The right side of a driverless vehicle needs a cover that service staff can take off. Positions are x from the vehicle's middle, forward positive, and height above the floor, in mm.

- It closes the side between the nose and rear covers, whose seams are at x ±275, from 30 up to the top cover's underside at 328.5.
- The frame behind it is flat, with M4 threads at (−262, 42), (−262, 191), (262, 42), (262, 172), (−92, 302) and (92, 302). They may be some tenths out.
- A laser scanner at x 388, on the centre line, looks out at height 194. Its view must stay open to 120° from straight ahead; the side is 310 from the centre line. Decks at 185 and 218 bound this slot.
- It should take knocks from racks and hands without cracking.
- 300 a year, painted to match the other covers.

Nothing on this side is curved, so the panel is a flat blank of 1.5 mm DC01 steel, laser-cut and powder-coated. It needs no bends and no tool, and a knock dents it but does not crack it. It weighs about 1.9 kg.

It is 549 mm long, which leaves half of a 1 mm gap at each seam. The scanner's slot is cut from the front edge between the two deck heights. At 120° the beam crosses the side at x 209. The slot's slanting end lies between x 172 and 188, so the view stays open.

Holes of 5.5 mm give the M4 screws 0.75 mm of play all round for frame tolerances, and a 7.6 mm button head still covers them.

The tongue above the slot has no screw of its own. It reaches about 180 mm beyond the nearest one and relies on the sheet's stiffness.

The model, in CadQuery:

```python
"""Right panel."""

import cadquery as cq

HEIGHT = 330
CLEARANCE = 30
SKIN = 1.5
SEAM_X = 275
SEAM_GAP = 1
SKIN_TOP = HEIGHT - SKIN
SLOT_Z, SLOT_X = (185, 218), (172, 188)  # scanner slot; its rear end slants
SIDE_SCREWS = [(-262, 42), (-262, 191), (262, 42), (262, 172), (-92, 302), (92, 302)]
COVER_HOLE = 5.5


def side_panel_blank():
    """A side panel with x as on the vehicle, y its height above the floor."""
    x = SEAM_X - SEAM_GAP / 2
    return (
        cq.Workplane("XY")
        .polyline([
            (-x, CLEARANCE),
            (x, CLEARANCE),
            (x, SLOT_Z[0]),
            (SLOT_X[0], SLOT_Z[0]),
            (SLOT_X[1], SLOT_Z[1]),
            (x, SLOT_Z[1]),
            (x, SKIN_TOP),
            (-x, SKIN_TOP),
        ])
        .close()
        .extrude(SKIN)
        .edges(cq.selectors.NearestToPointSelector((SLOT_X[0], SLOT_Z[0], SKIN / 2)))
        .fillet(1)
        .edges(cq.selectors.NearestToPointSelector((SLOT_X[1], SLOT_Z[1], SKIN / 2)))
        .fillet(2)
        .faces(">Z")
        .workplane(origin=(0, 0, 0))
        .pushPoints(SIDE_SCREWS)
        .hole(COVER_HOLE)
    )


result = side_panel_blank()
```
